Each of the four poles of a generator's rotor carries a coil that magnetises it. All four coils have the same shape and are in series, with jumpers between the nearest ends of neighbours. Neighbouring poles must have opposite polarity. Heights are radial, from the shaft's axis.

- Each coil gives about 7,000 ampere-turns at 50 A.
- The rectifier on the shaft gives the four coils together 60 V.
- With its insulation the pole measures 110 × 422 mm, with corners of 11 mm radius.
- Insulated faces bound the coil at heights of 77 and 137 mm. The outer one, under the pole's shoe, reaches 93 mm from the pole's middle at the sides.
- At the two ends, a bar 60 mm wide and 498 mm long overall holds the coil in.
- Between neighbouring coils sit two aluminium wedges, each 50 mm long and hooked under both shoes. They bear on the coils' sides, 93 mm from the pole's middle, and keep them from spreading at speed.
- The next pole stands at 90 degrees. Its coil comes as close to the 45-degree plane between them as this one, and the two must not touch.
- Speed is 1,800 rpm, with 2,250 rpm at overspeed.
- 1,200 coils a year.

The ampere-turns come first: 7,000 / 50 A = 140 turns. I wind them from 3.55 mm copper wire, directly on the insulated pole. Neighbouring coils are wound in opposite directions, so that the poles alternate. The wire has 9.9 mm², so it runs at 5.1 A/mm².

The supply's voltage is too low for this. A mean turn is 1.16 m long, so the four coils have 4 × 140 × 1.16 × 0.0172 / 9.9 = 1.13 Ω at 20 °C, and about 1.57 Ω at 120 °C. Hot, 50 A takes 79 V; 60 V drives only 38 A, which gives about 5,300 ampere-turns, 24% too few. The coil's space can't take a third more copper, so I ask the exciter's designer to wind its armature for 80 V after the rectifier at 50 A, which is 4 kW instead of 3 kW. These coils are designed for that voltage: hot, it drives 80 / 1.57 = 51 A, which gives about 7,100 ampere-turns. Without the new winding they stay 24% short.

The coil fills the 60 mm between the two faces and builds out 38 mm all round. That makes it 186 mm wide and 498 mm long, so the shoe covers its sides and the bar covers its ends. The wedges bear on its flat sides.

A plain rectangular section would collide with the next coil. Its inner corner would lie 93 mm out at a height of 77 mm, well across the 45-degree plane. I bevel that corner by 20 mm, and about 5.7 mm then stays free between neighbours.

The bevel leaves a section of 38 × 60 − 200 = 2,080 mm². The copper takes 140 × 9.9 = 1,386 mm², or 67%, and the rest goes to enamel, resin and the gaps between round wires. The resin also bonds the turns to each other and to the insulation.

The part in CadQuery (millimetres):

```python
"""Field coil."""

import cadquery as cq

CORE_LENGTH = 400
POLE_WIDTH = 108
SHOE_UNDER = 138
YOKE_HALF = 76
POLE_WRAP = 1
COIL_BUILD = 38
COIL_BEVEL = 20
DAMPER_PLATE_T = 10

width = POLE_WIDTH + 2 * POLE_WRAP
overhang = DAMPER_PLATE_T + POLE_WRAP
length = CORE_LENGTH + 2 * overhang
z0, z1 = YOKE_HALF + POLE_WRAP, SHOE_UNDER - POLE_WRAP

window = (
    cq.Workplane("XY", origin=(0, 0, z0))
    .rect(width, length)
    .extrude(z1 - z0)
    .edges("|Z")
    .fillet(overhang)
)

coil = (
    cq.Workplane("XY", origin=(0, 0, z0))
    .rect(width + 2 * COIL_BUILD, length + 2 * COIL_BUILD)
    .extrude(z1 - z0)
    .edges("|Z")
    .fillet(overhang + COIL_BUILD)
    .faces("<Z")
    .edges()
    .chamfer(COIL_BEVEL)  # clears the next pole's coil
    .cut(window)
)

result = coil
```
